An indoor robot stops when anything touches its base. A ribbon switch runs round the skirt, and this part covers it and passes the touch on. One piece goes round the front half and an equal one round the rear. Heights are from the floor.

- Skirt: 3 mm plastic, a rounded square 494 mm across, sides curved at 897 mm radius, corners 177 mm. It runs from 33 to 70 mm; above that the shell steps out to 500 mm across.
- Skirt holes: twelve per half, 5 mm, at 62 mm, evenly spaced, the end ones 16 mm from the side seams.
- Switch: 14 mm high, 3 mm thick, 790 mm long, stuck on from 39 to 53 mm.
- A wall must meet this part before the shell, and press the switch.
- Stay at least 30 mm above the floor.
- Daily disinfectant; replaced without tools.
- 600 a year.

Silicone is soft, springs back and stands disinfectants, so the bumper is press-moulded in it. The same piece fits both ends of the robot.

Its outside stands 5 mm ahead of the shell at a crest 46 mm up, the middle of the switch. From there it falls back 2.5 mm towards the top, so a flat wall presses right over the switch.

Behind, a hollow 3 mm deep takes the ribbon. It runs up to 58.5 mm, 5.5 mm past the ribbon, and leaves a 5 mm wall at the crest that can bend inward. Only the band above it rests on the skirt.

Twelve moulded pegs, 4.8 mm thick, hold it. Their barbs are 6.4 mm across; they squeeze through the 5 mm holes and open behind the 3 mm wall. A torn bumper is pulled off by hand.

The model, in build123d:

```python
"""Bumper. Buttoned to the skirt along its upper edge. Its crest, which meets a wall first, lies on the ribbon switch alone."""

import math
from build123d import *

WALL = 3
SEAM = 0.4
BASE_HALF, BASE_CORNER_R, BASE_CROWN_R = 250, 180, 900
PARTING_DRAFT = 1  # the flanks meet at a slight ridge
BUMPER_Z, BUMPER_TOP, BUMPER_PROUD = 32, 70, 5
STRIP_Z = 39
STRIP_H = 14
STRIP_T = 3
CREST_Z, BUMPER_FALL, BUMPER_HOLLOW = STRIP_Z + STRIP_H / 2, 2.5, 58.5  # the bumper leads over its switch, and falls back above it
PEG_COUNT, PEG_END, PEG_Z, PEG_D, PEG_BARB = 12, 16, 62, 5, 0.7


def box(x0, x1, y0, y1, z0, z1):
    return Solid.make_box(abs(x1 - x0), abs(y1 - y0), abs(z1 - z0), Plane((min(x0, x1), min(y0, y1), min(z0, z1))))


def outline(points, r=0):
    """A polygon with rounded corners; a third number in a point is that corner's own radius."""
    with BuildSketch() as sketch:
        with BuildLine():
            Polyline(*[p[:2] for p in points], close=True)
        make_face()
        for p in points:
            if radius := p[2] if len(p) > 2 else r:
                fillet(sketch.vertices().sort_by_distance((*p[:2], 0))[0], radius)
    return sketch.face()


def turned(points):
    """A solid of revolution about z, from (radius, z) points."""
    return Solid.revolve(Plane.XZ * outline(points), 360, Axis.Z)


def cut(*tools):
    add(list(tools), mode=Mode.SUBTRACT)


def sin(degrees):
    return math.sin(math.radians(degrees))


def cos(degrees):
    return math.cos(math.radians(degrees))


Z = Vector(0, 0, 1)
NOSE_CENTRE = Vector(BASE_HALF - BASE_CROWN_R, 0)
FLANK_CENTRE = Vector(-BASE_CROWN_R * sin(PARTING_DRAFT), BASE_HALF - BASE_CROWN_R * cos(PARTING_DRAFT))
CHORD = FLANK_CENTRE - NOSE_CENTRE
CORNER_CENTRE = NOSE_CENTRE + CHORD / 2 + Z.cross(CHORD.normalized()) * math.sqrt((BASE_CROWN_R - BASE_CORNER_R) ** 2 - CHORD.length ** 2 / 4)
CORNER_FROM, CORNER_TO = ((CORNER_CENTRE - centre).normalized() for centre in (NOSE_CENTRE, FLANK_CENTRE))


def base_plan(inset, z):
    """Half of the base's outline: a crowned flank, a corner, the crowned nose, a corner and a flank."""
    corner, crown = BASE_CORNER_R - inset, BASE_CROWN_R - inset
    seam = Vector(0, FLANK_CENTRE.Y + math.sqrt(crown ** 2 - FLANK_CENTRE.X ** 2))
    half = [seam, FLANK_CENTRE + (CORNER_TO + (seam - FLANK_CENTRE) / crown).normalized() * crown,
            *(CORNER_CENTRE + way.normalized() * corner for way in (CORNER_TO, CORNER_TO + CORNER_FROM, CORNER_FROM))]
    points = [(p.X, p.Y, z) for p in half] + [(BASE_HALF - inset, 0, z)] + [(p.X, -p.Y, z) for p in reversed(half)]
    return Wire([*(Edge.make_three_point_arc(*points[k:k + 3]) for k in range(0, 10, 2)), Edge.make_line(points[-1], points[0])])


def base_loft(*rows):
    return Solid.make_loft([base_plan(*row) for row in rows], ruled=True)


def round_skirt(count, end, z):
    """Planes that touch the skirt at even steps, from one side seam round to the other; their z points outward."""
    rim = Wire(base_plan(WALL, z).edges().filter_by(GeomType.CIRCLE))
    for k in range(count):
        share = (end + k * (rim.length - 2 * end) / (count - 1)) / rim.length
        at, normal = rim.position_at(share), Z.cross(rim.tangent_at(share))
        yield Plane(origin=at, x_dir=Z, z_dir=normal * math.copysign(1, normal.dot(at)))


PEG_SEATS = list(round_skirt(PEG_COUNT, PEG_END, PEG_Z))

rows = [(2, BUMPER_Z), (0.3, BUMPER_Z + 2), (0, CREST_Z), (BUMPER_FALL, BUMPER_TOP - 1.5), (BUMPER_FALL + 1.5, BUMPER_TOP)]
with BuildPart() as bumper:
    add(base_loft(*[(fall - BUMPER_PROUD, z) for fall, z in rows]))
    cut(base_loft((WALL, 0), (WALL, 100)), box(-1, SEAM, -300, 300, 0, 100))
    cut(base_loft((WALL - STRIP_T, 0), (WALL - STRIP_T, BUMPER_HOLLOW)))
    r, back = PEG_D / 2, -WALL - 0.1  # barbed pegs that pull through the skirt
    peg = turned([(0, 1), (r - 0.1, 1), (r - 0.1, back), (r + PEG_BARB, back), (r - PEG_BARB, back - 4), (0, back - 4)])
    add([seat * peg for seat in PEG_SEATS])

result = bumper.part
```
